Six hundred arms a year are needed for a folding drone, each carrying a motor 166.5 mm from its fold axis and sheltering three leads with 5 mm plugs. Measured from that axis, the arm is held in a 16.3 mm socket from 7 to 20 mm, snaps into a 16 mm seat, 10 mm wide, centred at 44 mm, and is gripped by two 16 mm clamps, each 5 mm wide, centred at 147.8 and 185.3 mm. It bears 15 N of lift at the motor, including the margin, and 50 N sideways there when the arm is pushed against its fold stop beside the socket's mouth; low mass and low cost both count.

The round seats and the leads inside both call for a tube, 16 mm outside. A 1 mm wall leaves a 14 mm bore; three 5 mm plugs in a bundle need about 10.8 mm.

The sideways push governs strength. At the socket's mouth it gives 50 × 146.5 / 166 mm³ = 44 MPa, against about 100 MPa for phenolic tube. Phenolic laminate is therefore strong enough and cheaper than carbon-epoxy, though it bends more. Each arm weighs about 12 g.

The shape stays as plain as stock tube allows. It is sawn to 180.75 mm, so that it runs from the socket's seat to the outer face of the far clamp. No hole weakens it near the pivot or the snap seat. Both mouths are eased by 0.3 mm inside so that they do not cut the leads. One wall has a 2.5 mm hole near the tip.

CAD program (build123d, mm):

```python
"""Arm tube. Along x, with its origin on the pivot."""

from build123d import *

WHEELBASE = 383
MOTOR_R = WHEELBASE / 2
PIVOT_R = 25  # each arm folds about an upright post here
TUBE_D, TUBE_WALL = 16, 1
TUBE_START = 32  # ahead of the post, so that the bore is free
TUBE_MOUTH = 0.3  # both mouths are eased for the motor leads
TIP_HOLE_D, TIP_HOLE_R, TIP_HOLE_ANGLE = 2.5, 195, 45  # small hole in one wall, inside the motor mount
MOUNT_PITCH_L = 37.5
CLAMP_T = 5
TUBE_END = MOTOR_R + MOUNT_PITCH_L / 2 + CLAMP_T / 2
UP = (Align.CENTER, Align.CENTER, Align.MIN)

with BuildPart() as tube:
    with BuildSketch(Plane.YZ.offset(TUBE_START - PIVOT_R)):
        Circle(TUBE_D / 2)
        Circle(TUBE_D / 2 - TUBE_WALL, mode=Mode.SUBTRACT)
    extrude(amount=TUBE_END - TUBE_START)
    chamfer(tube.edges().filter_by(GeomType.CIRCLE).group_by(SortBy.RADIUS)[0], TUBE_MOUTH)
    with Locations(Location((TIP_HOLE_R - PIVOT_R, 0, 0), (TIP_HOLE_ANGLE, 0, 0))):
        Cylinder(TIP_HOLE_D / 2, TUBE_D, align=UP, mode=Mode.SUBTRACT)

result = tube.part
```
